A folded steel sleeve grips a square tube when a hand lever draws its two edges together. This part, fixed to the sleeve's front wall, receives the lever's screw. The datum is that screw's axis at the part's top face.

- The sleeve's wall is 90 mm long, with its outer face 8.74 mm behind the axis.
- A cap plate lies 3.65 mm above and reaches 11 mm in front of the axis. Do not project beyond it.
- The lever has an M10 stud that reaches 15 mm below the datum and pulls up to 6.5 kN.
- Two safety screws stand 32 mm to either side along the wall. Their M6 threads reach 11 mm deep, and together they hold 1.3 kN if the lever is lost.
- Number needed: 240 a year.

Thread depth sets the thickness. In 12.7 mm plate the M10 stud has 1.27 diameters of thread and comes out 2.3 mm below, while the M6 threads end inside.

The lever's pull acts 8.74 mm from the sleeve's wall and makes 57 N m. Even if only a 40 mm strip carried it, the stress would be 53 MPa, far below the 355 MPa of S355.

The part is a laser-cut bar, 90 × 19.7 mm, as long as the sleeve's wall so that the weld runs its whole length. Its front edge ends flush with the cap, with corners rounded to 3 mm for the operator's hand. All three threads are tapped after welding, through the cap, so they line up with the holes above.

The part in CadQuery (millimetres):

```python
"""Nut lug. The origin is on the lever screw's axis at the underside; the brief's datum is at the top face, z = 12.7."""

import cadquery as cq

T_THIN = 4.76
T_HEAVY = 12.7
TUBE = 60
KEEPER_Y = 32
SLEEVE_L = 90
SLEEVE_PLAY = 1
SLEEVE_W = TUBE + SLEEVE_PLAY + 2 * T_THIN
LEVER_X = 44
LUG_X = 55

result = (
    cq.Workplane("XY", origin=(SLEEVE_W / 2 - LEVER_X, 0, 0))
    .box(LUG_X - SLEEVE_W / 2, SLEEVE_L, T_HEAVY, centered=(False, True, False))
    .edges("|Z and >X")
    .fillet(3)
    .faces(">Z")
    .workplane(origin=(0, 0, 0))
    .hole(2 * 5)
    .pushPoints([(0, -KEEPER_Y), (0, KEEPER_Y)])
    .hole(2 * 3)
)
```
